This cross-frame stands in the tapering rear fuselage of an unmanned aeroplane and passes landing loads into the skin. Heights are from the belly's outside at the frame. The fuselage is 239 mm wide there, with a 1.5 mm skin, 40 mm belly corners and sides leaning in 10°. An equipment floor rests on the frame at 55 mm, and wiring must pass above it. The landing gear's 8 mm plate lies parallel to the belly, which rises 3.8° aft, with its underside 10.5 mm up, and ends in four tenons 20 mm wide, centred 20 and 58 mm either side of the middle. In a 2.5 g landing they push up with about 660 N in all, because the wheels stand behind the plate. Two wing supports lie across the top, their undersides 216 mm up at the centre and rising 1.7° outward. A 20 mm wide spine runs aft from the middle, its underside at 211 mm. Make 20 a year.

Everything that meets this frame does so in its own plane, so it is a flat plate: 4 mm plywood, laser-cut and glued in. The laser cuts outline, slots and opening in one go, and the slots then position the parts during gluing.

Up to the floor the frame is solid, because the landing load enters there. The four tenons sit in closed slots with about 8.6 mm of wood below and 37 mm above. Their bearing area is 4 × 20 × 4 = 320 mm², so 660 N gives about 2.1 MPa.

Above the floor, a rim about 20 mm wide follows the skin and leaves an opening 148 mm high for wiring. The top edge slopes with the wing supports. A shallow notch takes the spine and leaves 7 mm of wood under it. The outline is drawn for the frame's rear face, the narrower one, so it enters the taper without trimming.

The model, in build123d:

```python
"""Aft frame. z = 0 is the outside of the belly ahead of the taper, 20.6 mm below the belly at this frame's rear face."""

import math
from build123d import *

def sin(a):
    return math.sin(math.radians(a))


def cos(a):
    return math.cos(math.radians(a))


def tan(a):
    return math.tan(math.radians(a))


def angle(rise, run):
    return math.degrees(math.atan2(rise, run))


SHELL = 1.5
GEAR_PLY = 4
BOND = 0.1  # glue line
SIDES = (1, -1)  # port, starboard
LEAN = 10  # of the sides
POD_SEAM = 840
POD_END = 1351
FRONT = (149, 0, 265, 40, 35)
REAR = (100, 34, 228, 40, 18)
DECK_START = 1194
DECK_Z = 241
AFT_FRAME_Y = 1145
FRAME_RIM = 22
FLOOR_Z = 76
SPINE_W, SPINE_H = 20, 12
WING_Z = 247
DIHEDRAL = 1.7
SEAT_T = 10
GEAR_PLATE_T = 8
GEAR_BLOCK = (32, 77, 9)
GEAR_TENONS, GEAR_TENON_W = [s * x for s in SIDES for x in (20, 58)], 20
GEAR_PLATE_Z = SHELL + GEAR_BLOCK[2]


def patch(x0, x1, y0, y1, r=0, mode=Mode.SUBTRACT):
    with Locations(((x0 + x1) / 2, (y0 + y1) / 2)):
        if r:
            RectangleRounded(abs(x1 - x0), abs(y1 - y0), r, mode=mode)
        else:
            Rectangle(abs(x1 - x0), abs(y1 - y0), mode=mode)


def outline(points, mode=Mode.ADD):
    turning = sum(a[0] * b[1] - a[1] * b[0] for a, b in zip(points, [*points[1:], points[0]]))
    Polygon(*(points if turning > 0 else points[::-1]), align=None, mode=mode)


def across(y):
    """The plane of a frame: its sketch is drawn in x and z."""
    return Plane((0, y, 0), (1, 0, 0), (0, -1, 0))


def reach(half, low, r_low):
    """How far the leaning side lies from the belly's centre line."""
    return (half - r_low) * cos(LEAN) + (low + r_low) * sin(LEAN) + r_low


def pod_row(y):
    f = max(y - POD_SEAM, 0) / (POD_END - POD_SEAM)
    return [a + f * (b - a) for a, b in zip(FRONT, REAR)]


def on_deck(y):
    slope = (REAR[2] - DECK_Z) / (POD_END - DECK_START)
    return Pos(0, y, DECK_Z + slope * (y - DECK_START)) * Rot(angle(slope, 1), 0, 0)


def pod_section(half, low, high, r_low, r_high, inset=0):
    side = reach(half, low, r_low) - inset
    low, high = low + inset, high - inset
    foot, top = ((side - z * sin(LEAN)) / cos(LEAN) for z in (low, high))
    with BuildSketch() as section:
        outline([(-foot, low), (foot, low), (top, high), (-top, high)])
        fillet(section.vertices().group_by(Axis.Y)[0], max(r_low - inset, 2))
        fillet(section.vertices().group_by(Axis.Y)[-1], max(r_high - inset, 2))
    return section.sketch


BELLY_SLOPE = angle(REAR[1] - FRONT[1], POD_END - POD_SEAM)


def frame_sketch(y, high=None, r_high=None, lintel=4):
    """A frame that fits the shell at y: open above the floor, solid below it"""
    half, low, roof, r_low, r_roof = pod_row(y)
    row = (half, low, high or roof, r_low, r_high or r_roof)
    with BuildSketch() as opening:
        add(pod_section(*row[:2], row[2] - lintel, r_low, 36, FRAME_RIM))
        patch(-200, 200, -10, FLOOR_Z)
    with BuildSketch() as frame:
        add(pod_section(*row, SHELL + 1.5 * BOND))
        add(opening.sketch, mode=Mode.SUBTRACT)
    return frame.sketch


def notch_seats():
    under = WING_Z - (SEAT_T + BOND) / cos(DIHEDRAL)
    outline([(0, under), (150, under + 150 * tan(DIHEDRAL)), (150, 300), (-150, 300), (-150, under + 150 * tan(DIHEDRAL))], Mode.SUBTRACT)


def gear_mortises(y):
    low, high = (pod_row(at)[1] + z / cos(BELLY_SLOPE) for at, z in ((y, GEAR_PLATE_Z), (y + GEAR_PLY, GEAR_PLATE_Z + GEAR_PLATE_T)))
    for x in GEAR_TENONS:
        patch(x - GEAR_TENON_W / 2 - BOND, x + GEAR_TENON_W / 2 + BOND, low - BOND / 2, high + BOND / 2)


def notch_spine(y):
    patch(-SPINE_W / 2 - BOND, SPINE_W / 2 + BOND, on_deck(y).position.Z - SHELL - SPINE_H - 2 * BOND, 300)


with BuildPart() as frame:
    with BuildSketch(across(0)):
        add(frame_sketch(AFT_FRAME_Y + GEAR_PLY, WING_Z + 3, 3))
        notch_seats()
        notch_spine(AFT_FRAME_Y + GEAR_PLY)
        gear_mortises(AFT_FRAME_Y)
    extrude(amount=-GEAR_PLY)

result = frame.part
```
